- Job: squeezes a slit tube onto a sliding inner tube, to lock the length of a wheelchair footrest.
- Datum: the tube's axis and its lower end. Outer tube 22 mm, bore 19.4 mm; inner tube 19 mm. The slit is 3 mm wide and 34 mm long from the lower end.
- The part is fixed to the tube opposite the slit and must still close.
- An M8 bolt crosses on the slit's side, square to the tube. A round nib 2.5 mm across under its head must keep it from turning. Torque 5 Nm, about 3.1 kN of pull.
- The inner tube must hold 940 N along its axis.
- Room: within 40 mm of the axis on the slit's side, for the castor.
- Rain and road salt; the rider's helper resets it now and then.
- 30,000 pieces a year.

If plain flat ears were drawn together, they would tilt and bend the strap. Here each ear is a short channel. Its turned rims end in toes that bear on the tube, from 2.5 to 5.5 mm off the slit's middle and so clear of the slit. The ear rocks on them and pulls the strap tight.

The strap is 17 mm wide and bent to 22.1 mm inside. The ears' outer faces are parallel, 21 mm apart, so head and nut start square. The bolt holes sit 18.6 mm from the axis, which leaves 3.6 mm between an M8 shank and the tube. They are 9.5 × 8.5 mm, longer away from the tube, so the bolt stays free as the ears rock. One has a half-round notch, 3 mm wide, for the nib.

Facing rims stand 5 mm apart at the toes; closing the bore takes 1.3 mm of circumference. The part is 2 mm S355 from a progressive die, wrapped round a mandrel. A notch where each rim starts keeps its bend off the strap.

The model, in CadQuery:

```python
"""Clamp band. z along the tube, with z = 0 at the strap's mid-width, 10.3 mm above the tube's lower end; the ears toward +x. Each ear is a channel that the bolt rocks on its toes, so that the strap is only pulled."""

from math import cos, radians, sin, sqrt
import cadquery as cq

TUBE_D = 22
BAND_T = 2
BAND_W = 17
BAND_PLAY = 0.05
BAND_ANGLE = 26
EAR_W, EAR_Y, EAR_R, NOSE_R = 19.8, 10.5, 1.6, 8.5  # parallel seats for head and nut, set wide so that the die can turn the rims
EAR_HOLE_AT, EAR_HOLE_L, EAR_HOLE_W = 18.6, 9.5, 8.5  # oblong, so that the bolt stays free as the ears close
RIM_RELIEF, RIM_TO, RIM_RUN_OUT = 2.2, 24, 5  # the rims begin at a notch and run out before the nose
TOE_Y, TOE_W = 2.5, 3  # each rim bears on the tube beside the slit
NIB_W = 3  # a notch in the far ear keeps the bolt from turning
TUBE_R = TUBE_D / 2
BAND_R = TUBE_R + BAND_PLAY
RIM_BEND = EAR_R + BAND_T
EAR_FLAT = EAR_W / 2 - RIM_BEND  # half the flat between the rims
STRAP_L = ((BAND_R + BAND_T + EAR_R) * cos(radians(BAND_ANGLE)) - EAR_R - EAR_Y) / sin(radians(BAND_ANGLE))  # from the tube to the ear's bend
EAR_FROM = (BAND_R + BAND_T + EAR_R) * sin(radians(BAND_ANGLE)) + STRAP_L * cos(radians(BAND_ANGLE))
RIM_FROM = EAR_FROM + RIM_RELIEF


def mirrored(corners):
    return [(x, -y, *radius) for x, y, *radius in corners[::-1]]


EAR_SIDE = [(EAR_FROM, BAND_W / 2), (RIM_FROM - BAND_T, EAR_FLAT, 1), (RIM_TO, EAR_FLAT)]
EAR_NOSE = (RIM_TO + EAR_FLAT, 0, NOSE_R)
RIM = [(RIM_FROM, EAR_Y - RIM_BEND), *[(sqrt(BAND_R**2 - y**2), y, 0.5) for y in (TOE_Y + TOE_W, TOE_Y)],
       (RIM_TO - RIM_RUN_OUT - 3.5, TOE_Y + 0.5, 4), (RIM_TO - RIM_RUN_OUT, EAR_Y - RIM_BEND)]


def outline(corners):
    sketch = cq.Sketch().polygon([c[:2] for c in [*corners, corners[0]]])
    for x, y, radius in [c for c in corners if len(c) > 2]:
        sketch = sketch.reset().vertices(cq.selectors.NearestToPointSelector((x, y, 0))).fillet(radius)
    return sketch.reset()


def quarter_ring(x, inside, thickness):
    """The section of a square bend between ear and rim, at x along the ear."""
    outside = inside + thickness
    return (
        cq.Workplane("YZ", origin=(x, EAR_Y - RIM_BEND, EAR_FLAT))
        .moveTo(0, inside)
        .threePointArc((inside * sqrt(0.5), inside * sqrt(0.5)), (inside, 0))
        .lineTo(outside, 0)
        .threePointArc((outside * sqrt(0.5), outside * sqrt(0.5)), (0, outside))
        .close()
    )


def polar(radius, angle, center=(0, 0)):
    return (center[0] + radius * cos(radians(angle)), center[1] + radius * sin(radians(angle)))


# the blank's slanted end winds round the bend
run_out = quarter_ring(RIM_TO, EAR_R / 2, RIM_BEND).twistExtrude(-RIM_RUN_OUT, -90, combine=False)
rim = (
    quarter_ring(RIM_FROM, EAR_R, BAND_T)
    .extrude(RIM_TO - RIM_FROM)
    .cut(run_out)
    .union(cq.Workplane("XY", origin=(0, 0, EAR_W / 2)).placeSketch(outline(RIM)).extrude(-BAND_T))
)

wrap = (
    cq.Workplane("XY")
    .moveTo(*polar(BAND_R + BAND_T, 90 - BAND_ANGLE))
    .threePointArc((-BAND_R - BAND_T, 0), polar(BAND_R + BAND_T, BAND_ANGLE - 90))
    .lineTo(*polar(BAND_R, BAND_ANGLE - 90))
    .threePointArc((-BAND_R, 0), polar(BAND_R, 90 - BAND_ANGLE))
    .close()
    .extrude(BAND_W / 2, both=True)
)

bend = (EAR_FROM, EAR_Y + EAR_R)  # centre of the bend from strap to ear
strap = (
    cq.Workplane("XY")
    .moveTo(*polar(BAND_R + BAND_T, 90 - BAND_ANGLE))
    .lineTo(*polar(EAR_R, -90 - BAND_ANGLE, bend))
    .threePointArc(polar(EAR_R, -90 - BAND_ANGLE / 2, bend), polar(EAR_R, -90, bend))
    .lineTo(*polar(RIM_BEND, -90, bend))
    .threePointArc(polar(RIM_BEND, -90 - BAND_ANGLE / 2, bend), polar(RIM_BEND, -90 - BAND_ANGLE, bend))
    .lineTo(*polar(BAND_R, 90 - BAND_ANGLE))
    .close()
    .extrude(BAND_W / 2, both=True)
)

ear = (
    cq.Workplane("XZ", origin=(0, EAR_Y, 0))
    .placeSketch(outline([*EAR_SIDE, EAR_NOSE, *mirrored(EAR_SIDE)]))
    .extrude(BAND_T)
    .moveTo(EAR_HOLE_AT, 0)
    .slot2D(EAR_HOLE_L, EAR_HOLE_W)
    .cutBlind(BAND_T)
)

nib = (
    cq.Workplane("XZ", origin=(EAR_HOLE_AT - EAR_HOLE_L / 2, EAR_Y, 0))
    .circle(NIB_W / 2)
    .extrude(BAND_T)
)

side = strap.union(ear).union(rim).union(rim.mirror("XY"))
band = wrap.union(side).union(side.mirror("XZ")).cut(nib)

result = band
```
